In a robot joint, a steel torque sensor has open slots between radii of 48 and 57 mm, and strain gauges behind them. This part keeps dust out of the slots. The sensor's flat face runs from a raised hub of Ø94 to Ø148, with screw heads sunk below it on a Ø132 circle. The next link is bolted to the hub, and its flat face stands 1 mm off the sensor's. Both turn together, but the sensor's rim twists very slightly against the link, and that twist is what gets measured, so nothing may stiffen it. The joint is opened for service now and then. At two a machine, the need is 100 a year.

Whatever fills this gap lies parallel to the sensor's beams, so it has to be soft. Closed-cell foam keeps dust out and carries next to no torque past the gauges.

The ring is 1.5 mm thick and the gap 1 mm, so the link squeezes it by a third. That takes up small errors in both faces.

Its bore is Ø95, 0.5 mm clear of the hub all round, so it can't creep under the bolted joint. Its outside is Ø148, the full width of the flat face, which covers the slots and the screw heads too.

It is laser-cut from self-adhesive sheet, which needs no die for 100 rings a year. The adhesive holds it on the sensor while the link is fitted.

The model, in build123d:

```python
"""Sensor gasket 45. Self-adhesive foam over the sensor's slots; the link squeezes it by a third."""

from collections import namedtuple
from dataclasses import dataclass
from functools import cache
from build123d import *

SLIP = 0.05
LEAD = 0.5  # lead-in chamfer


def broken(points):
    """An outline whose corners that carry a third number are chamfered by it."""
    out = []
    for before, here, after in zip(points[-1:] + points[:-1], points, points[1:] + points[:1]):
        corner = Vector(*here[:2])
        out += [tuple(corner + (Vector(*other[:2]) - corner).normalized() * here[2])[:2] for other in (before, after)] if len(here) > 2 else [here]
    return out


def section(points, plane=Plane.XZ):
    """The sketch of an outline; on the XZ plane its points are (radius, z)."""
    with BuildSketch(plane) as sketch:
        Polygon(*broken(list(points)), align=None)
    return sketch.sketch


def ring(inner, outer, z0, z1):
    return section([(inner / 2, z0), (outer / 2, z0), (outer / 2, z1), (inner / 2, z1)])


@cache
def make_plain_ring(inner, outer, z0, z1):
    with BuildPart() as part:
        revolve(ring(inner, outer, z0, z1), Axis.Z)
    return part.part


RUN_GAP = 1
PILOT_HEIGHT = 3
SKIRT = 2  # the sensor centres over the circular spline by this skirt
BEARING_WIDTH = 7
SHAFT_SEAL_WIDTH = 7
REAR_FLANGE = 8
FRONT_SHOULDER = 2
SEAL_GAP = 3.5
JOURNAL_UNDER = 0.03  # the cable tube is ground to f7, since the press fit closes the tail bush's bore
FLEX_START = 2
FLEX_SLIT = 3
FLEX_RING = 3
BOARD = 1.6
ENCODER_RING = 5
BOARD_STANDOFF = 15
FLAT_UNDER = 1.5
END_TURN_INSET = 1.5
WIDE_SLIP = 0.09
WEB = (1.5, 2)  # of the circular spline: under the torque sensor, thickness
SENSOR_GASKET, CABLE_BUSH, SLEEVE_WALL = 1.5, (1, 2), 0.5  # foam, free; wall, and reach past the flexure; round fixed leads
BRIDGE_POST = (-47, -41)
Bolts = namedtuple("Bolts", "circle thread count length")


@dataclass(frozen=True)
class Drive:
    size: int  # of the strain-wave gear
    ratio: int
    pitch_d: float  # flexspline
    reducer_d: float
    sensor_d: float
    hub_d: float  # the sensor's inner ring, which carries the next link
    window: float  # width of the slots that free the sensor's beams
    beam: float
    pilot_d: float
    dowel: tuple  # for the link
    case_dowel: tuple  # a diamond pin through the motor housing's flange: its head clocks the reducer, its shank the casting
    widths: tuple  # sensor, circular spline, output bearing, flexspline flange, motor flange
    link_flange: float
    shoulder: float  # thickness of the housing's ring that the cartridge is bolted to
    case_bolts: Bolts
    output_bolts: Bolts
    link_bolts: Bolts
    rear_bolts: Bolts
    keepers: tuple  # thread and length of the two screws that hold reducer and motor together
    stator: tuple  # outside, bore, stack, end turns
    case_d: float
    bearing: tuple  # name, bore, outside
    snap_rings: tuple  # on the shaft and in the housing: diameter of the groove, radial width, thickness
    shaft_bore: float
    nose_seal: tuple  # between the shaft's nose and the circular spline: bore, outside, width
    tube: tuple  # outside, wall
    brake: tuple  # outside, length, N m
    board: tuple  # outside, standoff circle, cable hole
    seal_d: float
    seam_d: float
    motor: tuple  # lasting N m, watts, diameter of a lead and bore of the sleeve for all three
    torque: tuple  # N m at the output: the gear's limits for its average and its peak load
    grams: tuple  # reducer, stator, rotor, brake

    z_sensor = property(lambda d: -d.widths[0])
    z_spline = property(lambda d: d.z_sensor - d.widths[1])
    z_ring = property(lambda d: d.z_spline - 3)
    z_hat = property(lambda d: d.z_spline - d.widths[2] - 2)
    z_flange = property(lambda d: d.z_hat - d.widths[3])
    z_seat = property(lambda d: d.z_flange - d.widths[4])
    z_front = property(lambda d: d.z_seat + FRONT_SHOULDER)
    z_snap = property(lambda d: d.z_front + BEARING_WIDTH)
    z_seal = property(lambda d: d.z_snap + SEAL_GAP)
    z_boss = property(lambda d: d.z_seal + SHAFT_SEAL_WIDTH + LEAD)
    z_stack = property(lambda d: d.z_seat - 3 - d.stator[3])
    z_stator_end = property(lambda d: d.z_stack - d.stator[2] - d.stator[3])
    z_rear = property(lambda d: d.z_stator_end - 5)
    z_rear_bearing = property(lambda d: d.z_rear + 2)
    z_brake = property(lambda d: d.z_rear - REAR_FLANGE)
    z_tail = property(lambda d: d.z_brake - d.brake[1] - 1 - ENCODER_RING)
    z_reader = property(lambda d: d.z_tail - 1)
    z_output_ring = property(lambda d: d.z_reader - BOARD - 1)
    z_tube_end = property(lambda d: d.z_output_ring - ENCODER_RING - 1)
    z_board = property(lambda d: d.z_reader - BOARD - BOARD_STANDOFF)
    spline_d = property(lambda d: d.sensor_d - 2 * SKIRT)
    shaft_seal_d = property(lambda d: d.bearing[1] + 15)
    z_journal = property(lambda d: d.z_sensor - FLEX_START - 2 * FLEX_SLIT - FLEX_RING - CABLE_BUSH[1])
    journal_d = property(lambda d: d.tube[0] - JOURNAL_UNDER)
    cable_bush = property(lambda d: PILOT_HEIGHT - d.z_journal)
    rotor_seat = property(lambda d: d.bearing[1] + 5)
    housing_bore = property(lambda d: d.reducer_d + 0.5)
    spigot_d = property(lambda d: d.case_d + 1)
    spigot_play = property(lambda d: SLIP if d.spigot_d < 120 else WIDE_SLIP)
    lead_radius = property(lambda d: (max(d.brake[0], d.stator[1] + 2 * END_TURN_INSET) + d.motor[3]) / 2 + SLEEVE_WALL)
    flat = property(lambda d: d.bearing[1] / 2 - FLAT_UNDER)
    z_tip = property(lambda d: d.z_sensor - WEB[0])
    z_nose = property(lambda d: d.z_tip - d.nose_seal[2] - 1)
    z_teeth = property(lambda d: d.z_sensor - 5)
    z_hub = property(lambda d: d.z_rear_bearing - BEARING_WIDTH - 1)
    gauge_radius = property(lambda d: (d.pilot_d + d.tube[0]) / 4)
    bridged = property(lambda d: d.board[0] > 2 * -BRIDGE_POST[0])


D45 = Drive(45, 161, 114, 190, 150, 96, 9, 12, 50, (6, 16), (5, 20), (18, 22, 28, 5, 10), 14, 16,
            Bolts(180, 6, 18, 55), Bolts(132, 6, 16, 55), Bolts(76, 10, 10, 30), Bolts(150, 5, 3, 16), (5, 40),
            (140, 94, 28, 8), 160, ("6808", 40, 52), ((38.5, 2.3, 1.5), (53.5, 2.3, 1.5)),
            31, (35, 42, 4), (25, 1.5), (80, 21, 9), (100, 90, 24), 166, 206, (6, 1700, 3.7, 8.5), (720, 1147), (6500, 1500, 750, 620))
d = D45

result = make_plain_ring(d.hub_d - 1, d.sensor_d - 2, -RUN_GAP, SENSOR_GASKET - RUN_GAP)
```
